At the back of a shop robot, a 190 by 42 mm name plate is to sit on a contrasting backing that frames it, and that backing is this part. It lies flat on a painted plastic panel. From the panel's centre line, the name plate's middle is 9 mm to the right, and four M3 screws pass through both plates into the panel at ±88.5 mm and ±15 mm from that middle. Lamps either side leave 254 mm of width; a raised control field begins 36 mm above the name plate's middle, and the panel ends 40 mm below it. Trolleys and shoes knock it, and it gets wiped daily. Fifty a year are needed.

A frame that only has to show round another plate can be a plain flat sheet. It is 218 by 50 mm, centred on the panel, so 4 mm shows above and below the name plate, 5 mm at its right and 23 mm at its left. That stays 18 mm clear of the lamps and 11 mm below the control field.

It is laser-cut from 1.5 mm aluminium 5052 and painted. Where a shoe scratches the paint, aluminium won't bleed rust down the panel as steel would. The corners have a 4 mm radius, so they don't catch a cleaning cloth.

The four 3.4 mm holes repeat the name plate's pattern, so the same screws hold both plates and the holder needs no fixing of its own.

The model, in CadQuery:

```python
"""Plate holder."""

import cadquery as cq

CLEAR = {3: 3.4, 4: 4.5, 5: 5.5, 6: 6.6, 8: 9}  # ISO 273 clearance holes
PLATE_T = 1.5
HOLDER = (218, 50)
NAME_U = 9
NAME_SCREWS = (177, 30)

holder = (
    cq.Workplane("XY")
    .rect(*HOLDER)
    .extrude(PLATE_T)
    .edges("|Z")
    .fillet(4)
    .cut(
        cq.Workplane("XY")
        .center(NAME_U, 0)
        .rarray(*NAME_SCREWS, 2, 2)
        .circle(CLEAR[3] / 2)
        .extrude(PLATE_T)
    )
)

result = holder
```
